Air is sucked up through a turning disc into the body of a window robot. The gap between disc and body must be closed, or the suction is lost.

Datum: glass z = 0, disc axis, mm.

- Body: flat underside at z 16, with a centring ring 48 across and 0.8 high. Air ports lie inside it.
- Disc: flat, greased land at z 13.5, from radius 24 to 31.5, turning at up to 70 rpm both ways.
- Pressure: 2.8 kPa below atmosphere on the inside.
- Drag: no more than 0.05 N m.
- Must follow small wobble of the disc.
- Water, window cleaner, grease, 0 to 40 °C.
- 200,000 a year.

Low drag and a wobbling land call for a soft lip, not a squeezed ring. I press it from nitrile rubber of 45 Shore A, which stands the grease.

A flat foot, from radius 24 to 26.4, sits round the centring ring and is glued to the body. From it a lip about 0.9 mm thick leans down and outward to radius 30. Drawn free, it ends at z 13.0, so the land bends it up by 0.5 mm; that is its reserve for wobble.

The lip leans outward on purpose. Outside air then presses it onto the land. Over the ring from radius 26 to 30 this is 2.8 kPa x 704 mm² = 2 N, of which the tip takes about half. With an estimated 0.8 N from bending, 1.8 N at 30 mm stays under 0.05 N m up to a friction coefficient of 0.9.

The mould halves meet at the lip's outer edge and in the bore, so no flash lies on the sealing face.

The part in FreeCAD (millimetres):

```python
"""Lip seal. 45 Shore A. Its lip lies on the wheel's greased land with 0.8 N, and the suction adds 1 N: 0.05 N m of drag at most."""

import FreeCAD as App
import Part
from FreeCAD import Vector

Z_UNDER = 16.0
SEAL_R, SEAL_TIP_R, SEAL_PRESS = 24.0, 30.0, 0.5  # the lip is drawn free, SEAL_PRESS into the wheel's land
Z_LAND = 13.5


def turned(*points):
    """The points (r, z), revolved about z."""
    corners = [Vector(r, 0, z) for r, z in points]
    profile = Part.Face(Part.makePolygon(corners + corners[:1]))
    return profile.revolve(Vector(0, 0, 0), Vector(0, 0, 1), 360)


low = Z_LAND - SEAL_PRESS
result = turned((SEAL_R, Z_UNDER), (SEAL_R, Z_UNDER - 1), (SEAL_R + 1.6, Z_UNDER - 1), (SEAL_TIP_R - 0.3, low), (SEAL_TIP_R, low), (SEAL_TIP_R + 0.3, low + 0.7),
                (SEAL_R + 2.4, Z_UNDER - 0.4), (SEAL_R + 2.4, Z_UNDER))
Part.show(result)
```
